When the upper arm of a welding robot overruns its second axis, this part must take the blow and spare the iron castings. It mounts on the arm's inner face at a lug 23 mm high. In mm from the axis, as (forward, up the arm), the lug's flanks run from (13.2, 104.6) to (21.3, 118.9) and from (−17.9, 95.6) to (−18.9, 112.1); its tip joins their outer ends with 3 mm corners. At each end of travel a stop face on the turret, up to 22 mm deep along the axis, arrives parallel to a flank and 18 mm from it. M4 threads wait at (−10, 119.5) and (14, 123.5). The drive can press with its peak of 1500 N m as often as it likes; a full-speed crash brings about 400 J, after which a fitter replaces the part on site. New robots take 400 a year.

Both ends of travel land on the same lug, so one U-shaped piece astride it serves both, with a leg for each. The legs back directly onto the lug's flanks, and the screws carry none of the blow. Cut exactly to the lug's outline, a U milled slightly tight would not go on, so its inside has 0.1 mm of play all round; the screws have 0.25 mm of play in their holes, so a struck leg still reaches its flank first.

The metal must hold under the drive yet give way in a crash. Each leg is 17.9 mm long, 16.5 wide and 24 thick. The drive presses with 1500 / 0.106 = 14.2 kN, which is about 40 MPa on the 16.5 × 22 mm that meet, under a third of the yield of 3003-H14. In a crash 400 J over some 6.5 mm means a mean force of 62 kN, which upsets the leg by about a third of its length. That is still to be tested.

A bridge passes round the lug's tip and takes the two M4 screws. It is 16 mm deep at its ends, and over the tip about 15 mm at the rear and 11 at the front. Their heads are sunk 7 mm, which leaves a grip of 17. The piece is milled from 25 mm plate, the form in which H14 is sold at this thickness.

The model, in OpenSCAD:

```openscad
/* J2 stop buffer. Soft aluminium, astride the upper arm's lug. The drive's peak torque presses a leg with 40 MPa, under a third of its yield.
In a crash that leg is upset by 6.5, or 3.5 degrees, at 50 to 80 kN, which takes up the loaded arm's 400 J. It is then changed.
x is forward and z up the arm, both from the second axis, J2; y runs along that axis toward the turret, and the arm's face is at y = -79. */

$fn = 96;
eps = 0.01;

J2_X = 170;  // J2 ahead of J1 and above the floor
J2_Z = 422;
CLEAR_4 = 4.5;
J2_PAD = [150, 192, 308, 325, -77];  // x, z and near face of the pad under the hub, J2's forward stop
J2_LEDGE = [60, 75, 352, 392];
J2_STOPS = [150.5, -86.5];  // where J2's buffer lands
J2_BUFFER_Y = [-79, -55];  // its faces
J2_CRUSH = [18, 16.5];  // length and width of its legs
J2_BRIDGE = [7, 16];  // lap and depth of its bridge
J2_BUFFER_SCREWS = [[-10, 119.5], [14, 123.5]];
J2_BUFFER_GRIP = 17;
J2_LUG_ROUND = 3;
PLAY = 0.1;  // of the U round its lug, which shortens the legs
CORNERS_OUT = [0.21, 0.09];  // how far that moves its inner corners out, front and rear

seat = J2_BUFFER_Y[0];
face = J2_BUFFER_Y[1];

function unit(v) = v / norm(v);

// The arc that rounds corner p, between its neighbours a and b, to radius r.
function rounded(a, p, b, r) =
    let (
        u = unit(a - p),
        v = unit(b - p),
        half = acos(u * v) / 2,
        centre = p + unit(u + v) * r / sin(half),
        start = p + u * r / tan(half) - centre,
        from = atan2(start[1], start[0]),
        turn = sign(u[1] * v[0] - u[0] * v[1]) * (180 - 2 * half),
        steps = max(1, ceil($fn * abs(turn) / 360))
    )
    [for (i = [0:steps]) centre + r * [cos(from + turn * i / steps), sin(from + turn * i / steps)]];

// An outline through (a, b, radius).
module rounded_polygon(corners) {
    n = len(corners);
    points = [for (c = corners) [c[0], c[1]]];
    polygon([
        for (k = [0:n - 1])
            each rounded(points[(k + n - 1) % n], points[k], points[(k + 1) % n], corners[k][2])
    ]);
}

function turned(x, z, a) = [x * cos(a) - z * sin(a), x * sin(a) + z * cos(a)];

// A corner of the forward (0) or backward (1) leg of J2's buffer: so far back from the turret's face that it lands on, and so far out from its inner side.
function buffer_leg(k, back, out) =
    k == 0
        ? turned(J2_PAD[1] + back - J2_X, J2_PAD[2] + J2_CRUSH[1] - out - J2_Z, J2_STOPS[k])
        : turned(J2_LEDGE[1] - 1.5 - out - J2_X, J2_LEDGE[3] + back - J2_Z, J2_STOPS[k]);

// One half of the outline, from the lug's corner round the leg to the top of the bridge.
function buffer_half(k) =
    let (
        length = J2_CRUSH[0],
        width = J2_CRUSH[1],
        lap = J2_BRIDGE[0],
        depth = J2_BRIDGE[1]
    )
    [
        for (c = [
            [length - PLAY, width + CORNERS_OUT[k], J2_LUG_ROUND + PLAY],
            [length - PLAY, 0, 1],
            [0, 0, 1],
            [0, width, 1],
            [length - lap, width, 3],
            [length - lap, width + depth, 4]
        ])
            let (p = buffer_leg(k, c[0], c[1])) [p[0], p[1], c[2]]
    ];

module j2_buffer_outline() {
    front = buffer_half(0);
    rear = buffer_half(1);
    rounded_polygon(concat(front, [for (i = [len(rear) - 1:-1:0]) rear[i]]));
}

// Round holes into the face that looks toward the turret.
module holes(points, d, depth) {
    for (p = points)
        translate([p[0], p[1], -eps])
            cylinder(d = d, h = depth + eps);
}

module buffer() {
    translate([0, face, 0])
        rotate([90, 0, 0])
            difference() {
                linear_extrude(face - seat)
                    j2_buffer_outline();
                holes(J2_BUFFER_SCREWS, CLEAR_4, face - seat + eps);
                holes(J2_BUFFER_SCREWS, 8, face - seat - J2_BUFFER_GRIP);
            }
}

buffer();
```
